A servo case needs its bottom closed, with a circuit board held in place by the same piece. Take the centre of the finished underside as datum, z up.

The case above ends at z 3, 44.1 x 23 mm outside with 1.2 mm walls. The board's lower face lies at z 4; it spans x -17 to 1.5 and y ±10.1, has components hanging below it, and is pushed down by foam. A motor at x 9.9 ends at z 1.3, but its rear hub, 4.5 mm across, reaches z 1.05 and must stay clear. Four 2 mm screws with heads 3.8 mm wide and 1.66 mm high come from below at x ±19.2, y ±8.65 and clamp the case together. Round each screw the case has a boss of 2 mm radius, which fills the corner between the walls and also ends at z 3. At the -x end a rubber grommet, 5.6 mm wide, occupies z 1.9 to 4.9. The servo stands in a dusty bay and the screw heads must not stand proud. Build rate: 20,000 a year.

The cover does three jobs, closing, locating and carrying the board, so one moulding in PA6-GF30 with a raised lip covers them.

The lip is 1 mm high and 0.85 mm wide, and enters the case with 0.1 mm of play. It makes the joint stepped against dust. Its top lies at z 4, so it overlaps the board's two side edges by about 0.75 mm and holds it against the foam. The floor is 1 mm thick, which leaves 3 mm of depth for components.

Under the motor the hub would clear that floor by only 0.05 mm. A dimple 6 mm across and 0.2 mm deep raises this to 0.25 mm.

The screw heads sit in 4.1 mm counterbores, 1.8 mm deep, so they end 0.14 mm inside the underside, with 1.2 mm of plastic beneath them to clamp. A notch through wall and lip takes the lower part of the grommet. The outer foot has a 1.5 mm chamfer.

The part in build123d (millimetres):

```python
"""Bottom cover."""

import math
from build123d import *

LENGTH = 44.1
WIDTH = 23
CORNER_R = 1
DRAFT, DEEP_DRAFT, LIP_DRAFT = 1, 0.6, 2
WALL = 1.2
FLOOR = 1
COVER_Z = 3
LIP_W, LIP_H, LIP_PLAY = 0.85, 1, 0.1  # stepped joints
FOOT_CHAMFER = 1.5
INSIDE_R = 0.6
FLOOR_R = 0.3
SCREW_INSET = 2.85
SCREW_SEAT_Z = 1.8
SCREW_BOSS_R = 2
SCREW_HOLE_D = 2.2
SCREW_BORE_D = 4.1
SCREW_SPOTS = [(i * (LENGTH / 2 - SCREW_INSET), j * (WIDTH / 2 - SCREW_INSET)) for i in (-1, 1) for j in (-1, 1)]
PIN_CENTRES, OUTPUT_CENTRES = 9.2, 11.7
OUTPUT_X = -11
MIDDLE_X = OUTPUT_X + OUTPUT_CENTRES
FAR_X = MIDDLE_X + PIN_CENTRES
DIMPLE_D = 6
DIMPLE_H = 0.2
BOARD_Z = COVER_Z + LIP_H
LEAD_D = 1.2
LEAD_Z = BOARD_Z - LEAD_D / 2
NOTCH_W = 5.6
NOTCH_H = 3


def level(z):
    return Plane.XY.offset(z)


def case_outline(z):
    with BuildSketch(level(z), mode=Mode.PRIVATE) as outline:
        RectangleRounded(LENGTH, WIDTH, CORNER_R)
    return outline.sketch


def room_outline(z, inset=0):
    """The inside of the case walls, which passes round the four screw bosses."""
    boss = SCREW_BOSS_R + inset
    with BuildSketch(level(z), mode=Mode.PRIVATE) as outline:
        Rectangle(LENGTH - 2 * (WALL + inset), WIDTH - 2 * (WALL + inset))
        with GridLocations(LENGTH, WIDTH, 2, 2):
            RectangleRounded(2 * (SCREW_INSET + boss), 2 * (SCREW_INSET + boss), boss, mode=Mode.SUBTRACT)
        on_walls = [v for v in outline.vertices() if max(abs(v.X) - LENGTH / 2, abs(v.Y) - WIDTH / 2) > -WALL - inset - LIP_PLAY]
        fillet(on_walls, INSIDE_R)
    return outline.sketch


def room_prism(z, height, inset, angle):
    """That outline drawn up or down from z, narrowing by its draft."""
    with BuildPart(mode=Mode.PRIVATE) as prism:
        extrude(room_outline(z, inset), amount=height, dir=(0, 0, 1))
        draft(prism.faces().filter_by(lambda face: abs(face.normal_at().Z) < 0.1), level(z), math.copysign(angle, height))
    return prism.part


def notch():
    """The opening for the grommet, through the wall at the -x end."""
    with BuildPart(mode=Mode.PRIVATE) as opening:
        with BuildSketch(Plane.YZ.offset(-LENGTH / 2 - WALL)):
            with Locations((0, LEAD_Z)):
                Rectangle(NOTCH_W, NOTCH_H)
        extrude(amount=3 * WALL)
    return opening.part


def facing_down(spots, z):
    return [Plane((x, y, z), z_dir=(0, 0, -1)).location for x, y in spots]


with BuildPart() as cover:
    extrude(case_outline(COVER_Z), amount=FOOT_CHAMFER - COVER_Z, taper=DRAFT)
    with BuildSketch(level(0)):
        RectangleRounded(LENGTH - 2 * FOOT_CHAMFER, WIDTH - 2 * FOOT_CHAMFER, CORNER_R)
    with BuildSketch(level(FOOT_CHAMFER)):
        add(cover.faces().sort_by(Axis.Z)[0].moved(Pos(0, 0, -FOOT_CHAMFER)))
    loft(ruled=True)

    # Lip that locates the case above and carries the board
    add(room_prism(COVER_Z, LIP_H, LIP_PLAY, LIP_DRAFT))
    with BuildPart(mode=Mode.SUBTRACT) as pocket:
        add(room_prism(BOARD_Z, FLOOR - BOARD_Z, LIP_PLAY + LIP_W, DEEP_DRAFT))
        fillet(pocket.edges().group_by(Axis.Z)[0], FLOOR_R)
    add(notch(), mode=Mode.SUBTRACT)
    with Locations((FAR_X, 0, FLOOR)):
        Hole(DIMPLE_D / 2, DIMPLE_H)
    with Locations(*facing_down(SCREW_SPOTS, 0)):
        CounterBoreHole(SCREW_HOLE_D / 2, SCREW_BORE_D / 2, SCREW_SEAT_Z, COVER_Z)

result = cover.part
```
